Cover for the encoder on the outside of each motor housing of a powered ankle. Take the motor's axis and the housing's outer face as datum, with x rearward.

- The encoder board is 20 mm high and reaches from x −12.5 to 17. Its screw heads stand 5.6 mm off the face.
- Four motor screws, with heads 5.7 mm wide and 1.7 mm high, sit on a 32 mm circle at 45° to the axes.
- Two M2 countersunk screws hold the cap, 18.5 mm above and below the axis.
- A 3 mm cable leaves rearward along the face.
- A magnet turns under the board, so nothing near it may be magnetic.

The cap stands out at the side of the product and gets knocked by door frames and the other leg. Keep it within 10 mm of the face and free of sharp edges. Twenty a year.

Black PA12, sintered, is tough enough for knocks, does not disturb the magnet and needs no mould for twenty a year.

The cap is a shallow dish, 46 mm across and 7.3 mm high. Its 43 mm inside clears the board's corners and the motor's screw heads. The roof is 1.4 mm thick and passes 0.3 mm over the board's screws, about as low as it can go. The outer edge is rounded by 1 mm.

Two bosses grow inward from the rim, above and below the board, and take the countersunk screws, so no head stands out. They rest on the housing, and tightening does not bend the roof.

A notch in the rear wall, 4 mm wide and 4 mm high, lets the cable out flat along the face. A shallow line on the outside marks where the board lies.

The model, in FreeCAD:

```python
"""Encoder cap. The z axis is the motor's, pointing outward, and x points rearward; the housing's outer face lies at z = 56, not 0."""

import math
import FreeCAD as App
import Part
from FreeCAD import Vector

BULGE = 56
CAP = 63.3
CAP_D, CAP_SCREW_Y = 46, 18.5

ORIGIN, Z = Vector(0, 0, 0), Vector(0, 0, 1)


def polar(radius, degrees, about=(0, 0)):
    return about[0] + radius * math.cos(math.radians(degrees)), about[1] + radius * math.sin(math.radians(degrees))


def screw_boss(start, end):
    """A boss round the screw at +y, widening tangentially into the wall."""
    heading = math.degrees(math.atan2(22 - CAP_SCREW_Y, 4) - math.acos(3 / math.hypot(4, 22 - CAP_SCREW_Y)))
    x, y = polar(3, heading, (0, CAP_SCREW_Y))
    right, left = Vector(x, y, start), Vector(-x, y, start)
    corner_right, corner_left = Vector(4, 22, start), Vector(-4, 22, start)
    edges = [
        Part.Arc(left, Vector(0, CAP_SCREW_Y - 3, start), right).toShape(),
        Part.LineSegment(right, corner_right).toShape(),
        Part.LineSegment(corner_right, corner_left).toShape(),
        Part.LineSegment(corner_left, left).toShape(),
    ]
    return Part.Face(Part.Wire(edges)).extrude(Vector(0, 0, end - start))


def countersinks(points, thread, top, depth):
    """Clearance holes for ISO 10642 heads."""
    head, clear = 2.24 * thread, {2: 2.2, 3: 3.4, 6: 6.6}[thread]
    sink = (head - clear) / 2
    tools = []
    for x, y in points:
        tools.append(Part.makeCylinder(clear / 2, depth, Vector(x, y, top - depth)))
        tools.append(Part.makeCone(clear / 2, head / 2, sink, Vector(x, y, top - sink)))
    return tools


cap = Part.makeCylinder(CAP_D / 2, CAP - BULGE, Vector(0, 0, BULGE))
cap = cap.makeFillet(1, [e for e in cap.Edges if e.CenterOfMass.z > CAP - 0.01])
cap = cap.cut(Part.makeCylinder((CAP_D - 3) / 2, CAP - 1.4 - BULGE, Vector(0, 0, BULGE)))
cap = cap.rotated(ORIGIN, Z, 90)  # the seam of the inner wall lies behind a boss

boss = screw_boss(BULGE, CAP - 1)
cap = cap.multiFuse([boss, boss.rotated(ORIGIN, Z, 180)]).removeSplitter()

# panel line over the board
panel = Part.makeBox(35, 27, 1.4, Vector(-11, -13.5, CAP - 0.4))
panel = panel.makeFillet(1, [e for e in panel.Edges
                             if e.CenterOfMass.x < -10.99 and abs(e.CenterOfMass.z - (CAP + 0.3)) < 0.01])
panel = panel.cut(Part.makeBox(34.6, 24.2, 3, Vector(-9.6, -12.1, CAP - 1)))
cap = cap.cut(panel)

# cable way
cable = Part.makeBox(5, 4, 8, Vector(19, -2, BULGE - 4))
cable = cable.makeFillet(1.9, [e for e in cable.Edges
                               if abs(e.CenterOfMass.x - 21.5) < 0.01 and abs(e.CenterOfMass.y) > 1.99])
cap = cap.cut(cable)

for tool in countersinks([(0, CAP_SCREW_Y), (0, -CAP_SCREW_Y)], 2, CAP, CAP - BULGE):
    cap = cap.cut(tool)

result = cap.removeSplitter()
Part.show(result)
```
